Background: a robotic mower's blade spins under its body, and this part keeps feet and fingers off it while standing grass still gets in. In mm, x runs aft from the drive axle, y from the middle, z from the lawn.

Requirements:
- Blade circle 180, centred at x −147, with its underside at z 25 to 70.
- Fixed from below to the body's floor at z 95, by 3.5 mm tapping screws at (−190, ±50) and (−104, ±44).
- A height dial of radius 46.4 moves up and down on the blade's axis; its scale needs a mark to be read by.
- Caster wheels sweep a radius of 69 round (−307, ±113), up to z 76, and shift 6 aft in a bump.
- Drive tyres begin at x −64.
- Behind the blade, from x −50, the body reaches down to z 34 across y ±88.
- A screwdriver must reach up at (−220, ±85) and (−132, ±92).
- Stones, wet grass, hosing.
- 4,000 a year.

A closed skirt low enough to protect would press the grass down, so the rim carries a comb. Its 41 teeth are 4.8 mm wide at the root and stand about 13 mm apart. They end 31 mm above the lawn, about 15 mm outside the blade circle in front. A blade set to 25 mm therefore lies 6 mm below the tips, and the foot test has to show whether that is enough.

Glass-filled polypropylene is stiff and takes up hardly any water. The guard is moulded with a 3.5 mm wall, which thins to 2.7 mm at the top of the front slope, and each tooth runs on inside the wall as a buttress and has a rounded root, where a stone would otherwise snap it.

The front corners are cut off diagonally. That keeps the comb over 2 mm clear of the sweeping casters even with the bumper pushed in. Below z 95 it ends at x −69, ahead of the tyres. Its back is open: the blade reaches 12 mm further aft, and the low part of the body behind it shuts the rear down to z 34. A blade set to 25 mm lies 9 mm below that, so the foot test has to be made from behind as well. Round the dial there is a hole of 50 mm radius with a small notch as the index, and two 8.6 mm holes let the screwdriver through. At (−132, ±92) it goes up through the fourth 7 mm slot on each side.

The part in build123d (millimetres):

```python
"""Guard."""

import functools
import math
from build123d import *

DRAFT = 1.5
WALL = 3.5  # tub, lid and guard
WALL_R = WALL / 2
RIB_R = 0.8
CASE_SCREWS = [(-220, 85, 143), (-132, 92, 146), (-40, 97, 149), (40, 98, 151)]  # x, y, height where lid meets tub
TUB_PLAN = [(-234, 69, 6), (-132, 69, 30), (-82, 106, 16), (53, 108, 7)]
TUB_LEAN = [0, 13, 0]  # degrees more than the draft, wall by wall
TUB_FLOOR_Z = 95
SHELF_Z = 142
CHEEK_X = (-233, -208)
GUARD_SCREWS = [(-190, 50), (-104, 44)]
GUARD_LEVELS = [
    (51.5, [(-255, 58, 20), (-192, 125.5, 14), (-135, 131.5, 200), (-40, 139, 3)]),
    (66, [(-254.5, 58, 20), (-192, 125, 14), (-135, 131, 200), (-40, 138.5, 3)]),
    (74, [(-251, 56, 20), (-190, 120, 14), (-135, 126, 200), (-40, 134, 3)]),
    (TUB_FLOOR_Z, [(-238, 42, 12), (-212, 58, 12), (-135, 62, 30), (-40, 114, 3)]),
]
GUARD_END_X, TOOTH_TIP_Z, TOOTH_PITCH, TOOTH_W, TOOTH_DEPTH = -69, 31, 13.2, 4.8, 5.7
GUARD_SLOTS = [((-204, 76), (-196, 93), (-178, 113)), ((-181, 76), (-172, 95), (-159, 118)), ((-159, 76), (-149, 96), (-138, 121)), ((-142, 76), (-129, 98), (-118, 123)), ((-124, 88), (-110, 105), (-99, 124)), ((-102, 92), (-88, 108), (-81, 126))]
GUARD_SLOT_W, GUARD_HOLE_D = 7, 8.6
GUARD_BUMP, GUARD_BUMP_Z = (-135, -97, 82), 110
GUARD_BAND, GUARD_BAND_Z, TOOTH_ROOT_R = (-207, -120, 55, 71), 103, 2.5
GUARD_HORN = [(-69, 95), (-69, 106), (-63, 106), (-57, 110), (-55.5, 109)]  # x, z of the step's end, which follows the wheel arch
GUARD_STEP, GUARD_STEP_Z = [(-112, 73, 4), (-76, 110, 10), (-50, 112, 4), (-50, 70, 4), (-105, 66, 4)], 106
BLADE_X = -147
DIAL_R = 46


def tan(degrees):
    return math.tan(math.radians(degrees))


def both(points):
    """Each point and its mirror image across the middle."""
    return [(p[0], side * p[1], *p[2:]) for p in points for side in (-1, 1)]


def whole(half):
    """A half plan and its mirror image as one clockwise ring of corners."""
    return [*half, *[(x, -y, r) for x, y, r in reversed(half) if y]]


def outline(ring, z=0.0, inset=0.0, lean=None):
    """The rounded outline of a clockwise ring at height z, moved in by inset, and each side further by its lean."""
    count = len(ring)
    spots = [Vector(x, y, z) for x, y, _ in ring]
    ways = [(spots[(k + 1) % count] - spots[k]).normalized() for k in range(count)]
    moves = [inset + (lean[k] if lean else 0) for k in range(count)]
    corners = []
    for k in range(count):
        a, b = ways[k - 1], ways[k]
        turn = a.cross(b).Z
        spot = spots[k] + (a * moves[k] - b * moves[k - 1]) / turn
        radius = max(ring[k][2] + math.copysign(1, turn) * inset, 0.5)
        reach = radius * tan(a.get_angle(b) / 2)
        middle = spot + (b - a).normalized() * (math.hypot(radius, reach) - radius)
        corners.append((spot - a * reach, middle, spot + b * reach))
    edges = []
    for k in range(count):
        edges += [Edge.make_three_point_arc(*corners[k]), Edge.make_line(corners[k][2], corners[(k + 1) % count][0])]
    return Wire(edges)


def prism(ring, z0, z1, inset=0.0, draft=0.0, at=None):
    """A ring raised from z0 to z1. It has its size at the height at (z0 if left out), and narrows upward by draft."""
    at = z0 if at is None else at
    if not draft:
        return Solid.extrude(Face(outline(ring, z0, inset)), (0, 0, z1 - z0))
    return Solid.make_loft([outline(ring, z, inset + (z - at) * tan(draft)) for z in (z0, z1)], ruled=True)


def rect(x0, x1, y0, y1, r):
    return [(x0, y0, r), (x0, y1, r), (x1, y1, r), (x1, y0, r)]


def block(x0, x1, y0, y1, z0, z1):
    return Solid.make_box(abs(x1 - x0), abs(y1 - y0), abs(z1 - z0), Plane((min(x0, x1), min(y0, y1), min(z0, z1))))


def peg(at, d, length, way=(0, 0, 1), draft=1.0):
    """A round boss or core pin of diameter d at the point at; it narrows by draft along way."""
    plane = Plane(at, z_dir=way)
    return Solid.make_cone(d / 2, d / 2 - length * tan(draft), length, plane) if draft else Solid.make_cylinder(d / 2, length, plane)


def across(profile, y0, y1):
    """A side profile of (x, z) points drawn out from y0 to y1."""
    return Solid.extrude(Face(Wire.make_polygon([(x, y0, z) for x, z in profile])), (0, y1 - y0, 0))


def turned(profile):
    """A profile of (radius, z) points revolved about z."""
    return Solid.revolve(Face(Wire.make_polygon([(r, 0, z) for r, z in profile])), 360, Axis.Z)


def eased(ring, radius):
    """The ring with no corner tighter than that radius."""
    return [(x, y, max(r, radius)) for x, y, r in ring]


def rounded(body, radius, end):
    """The body with the edges round its lowest (0) or highest (-1) face rounded."""
    return body.fillet(radius, body.edges().group_by(Axis.Z)[end])


def corners_of(body, where=lambda at: True, inside=True):
    """The sharp inside (or outside) edges of a body, as far as their middles lie where asked."""
    normals = {}
    for face in body.faces():
        for edge in face.edges().filter_by(lambda edge: where(edge @ 0.5)):
            normals.setdefault(edge, []).append(face.normal_at(edge @ 0.5))
    return [edge for edge, sides in normals.items() if sides[0].get_angle(sides[-1]) > 40 and body.is_inside(edge @ 0.5 + (sides[0] - sides[-1]) * 0.05) == inside]


def pair(shape):
    return [shape, shape.mirror(Plane.XZ)]


def tub_hull(inset):
    """The tub between its floor and its shelf, before the wheel arches."""
    ring, leans = eased(whole(TUB_PLAN), inset + WALL), [*TUB_LEAN, 0, *TUB_LEAN[::-1], 0]
    return Solid.make_loft([outline(ring, z, inset + (SHELF_Z - z) * tan(DRAFT), [(SHELF_Z - z) * tan(a) for a in leans]) for z in (TUB_FLOOR_Z + max(inset, 0), SHELF_Z + 4 + inset / 2)], ruled=True)


@functools.cache
def guard_body(inset):
    """The guard as a solid, running on past its open rear edge."""
    moves = [(1, -1), (1, -0.4), (0.5, -0.9), (0.3, -1)]  # in and down, level by level, for an even wall
    shell = Solid.make_loft([outline(whole(plan), z + down * inset, inward * inset) for (z, plan), (inward, down) in zip(GUARD_LEVELS, moves)], ruled=True)
    bump = prism(rect(*GUARD_BUMP[:2], GUARD_BUMP[2] - 30, GUARD_BUMP[2], 14), 80, GUARD_BUMP_Z - inset, inset, 3, GUARD_BUMP_Z)
    bump = rounded(bump, max(3.8 - inset, WALL_R), -1)
    band = prism(eased(rect(*GUARD_BAND, 2), inset + 2), 78, TUB_FLOOR_Z - 0.9 * inset if inset else GUARD_BAND_Z, inset, 2, GUARD_BAND_Z)
    if inset == WALL:
        band = rounded(band, WALL_R, -1)
    return shell + pair(bump + band + prism(GUARD_STEP, 76, GUARD_STEP_Z - inset, inset, 3, GUARD_STEP_Z))


def guard_horn():
    wall = lambda inset, draft: prism(GUARD_STEP, 90, 112, inset, draft, GUARD_STEP_Z)
    return (wall(0, 3) - wall(WALL, 3)) & across(GUARD_HORN, 100, 120)


def comb_teeth():
    """Place and heading of each tooth, along the guard's side, corner and front."""
    (front, corner, _, tail), teeth = [Vector(x, y) for x, y, _ in GUARD_LEVELS[0][1]], []
    rim = outline(whole(GUARD_LEVELS[0][1]), 0, WALL / 2)
    side = (corner - tail).normalized()
    spots = [tail + side * (tail.X - GUARD_END_X + 3 + k * TOOTH_PITCH) for k in range(10)]
    spots += [corner + (front - corner).normalized() * (k + 1.1) * TOOTH_PITCH for k in range(6)]
    spots += [Vector(front.X, k * TOOTH_PITCH) for k in range(5)]
    for spot in spots:
        at = rim.closest_points(spot)[0]
        way = rim.tangent_at(at)
        way *= math.copysign(1, way.cross(at - Vector(BLADE_X, 0)).Z)  # so that the blade lies on its right
        turn = math.degrees(math.atan2(way.Y, way.X))
        teeth += [(at.X, at.Y, turn), (at.X, -at.Y, 180 - turn)][: 2 if spot.Y else 1]
    return teeth


@functools.cache
def make_guard():
    hem = GUARD_LEVELS[0][0]
    root, half = (WALL - 0.3) / 2, TOOTH_W / 2
    tooth = Solid.make_loft([outline(rect(-w, w, -back, front, 0.6), z) for w, back, front, z in ((half - 0.6, 1.5, 1.1, TOOTH_TIP_Z), (half, TOOTH_DEPTH - root, root, hem))], ruled=True)
    r = TOOTH_ROOT_R
    blend = block(-half - r + 0.2, half + r - 0.2, 0.3 - root, root - 0.1, hem - r, hem) - [peg((way * (half + r - 0.2), -3, hem - r), 2 * r, 6, (0, 1, 0), 0) for way in (-1, 1)]
    tooth += blend
    buttress = prism(rect(-half, half, root - TOOTH_DEPTH, -1, 0.6), hem, 76, draft=-0.5)
    with BuildPart() as guard:
        add(guard_body(0))
        add(guard_body(WALL), mode=Mode.SUBTRACT)
        places = [Pos(x, y) * Rot(0, 0, turn) for x, y, turn in comb_teeth()]
        add([*[place * tooth for place in places], *(guard_body(WALL / 2) & Compound([place * buttress for place in places])).solids()])
        add(block(GUARD_END_X, 0, -150, 150, 0, 150), mode=Mode.SUBTRACT)
        add(pair(guard_horn()))
        add(tub_hull(-0.4), mode=Mode.SUBTRACT)
        # inside corners behind the front, at the steps' ceilings and roots, and along the bands
        fillet(corners_of(guard.part, lambda at: 80 < at.Z < GUARD_STEP_Z - 1 and (at.X < CHEEK_X[0] or GUARD_BUMP[1] < at.X < GUARD_END_X - 1)), WALL_R)
        fillet(corners_of(guard.part, lambda at: 80 < at.Z < TUB_FLOOR_Z and at.X < GUARD_BUMP[0] - 5 and abs(at.Y) > GUARD_BAND[3]), RIB_R)
        fillet(corners_of(guard.part, lambda at: abs(at.Z - TUB_FLOOR_Z) < 0.1 and abs(at.Y) > GUARD_BAND[2]), WALL_R)
        with BuildSketch(Plane.XY.offset(66)):
            for points in GUARD_SLOTS:
                for side in (-1, 1):
                    SlotArc(Edge.make_three_point_arc(*[(x, side * y) for x, y in points]), GUARD_SLOT_W)
        extrude(amount=TUB_FLOOR_Z + 1 - 66, mode=Mode.SUBTRACT)
        with BuildSketch(Plane.XY.offset(60)):
            with Locations((BLADE_X, 0)):
                Circle(DIAL_R + 4)
            with Locations((BLADE_X - DIAL_R - 4, 0)):
                RegularPolygon(4, 4)  # the index that the dial's scale is read by
            with Locations(*both(GUARD_SCREWS)):
                Circle(2)
        extrude(amount=50, mode=Mode.SUBTRACT)
        # the screwdriver's way to the front case screws; it runs out downward close behind the comb, and cuts a little into the wall and one tooth's root on each side
        r, knee = GUARD_HOLE_D / 2, GUARD_LEVELS[1][0]
        way = turned([(0, TOOTH_TIP_Z), (r + (knee - TOOTH_TIP_Z) * tan(0.6), TOOTH_TIP_Z), (r, knee), (r, TUB_FLOOR_Z), (0, TUB_FLOOR_Z)])
        add([Pos(at) * way for at in both([CASE_SCREWS[0][:2]])], mode=Mode.SUBTRACT)
        for x, y in both(GUARD_SCREWS):
            add(peg((x, y, TUB_FLOOR_Z - WALL), 10, WALL, draft=0) - peg((x, y, 80), 4, 20, draft=0))
    return guard.part


result = make_guard()
```
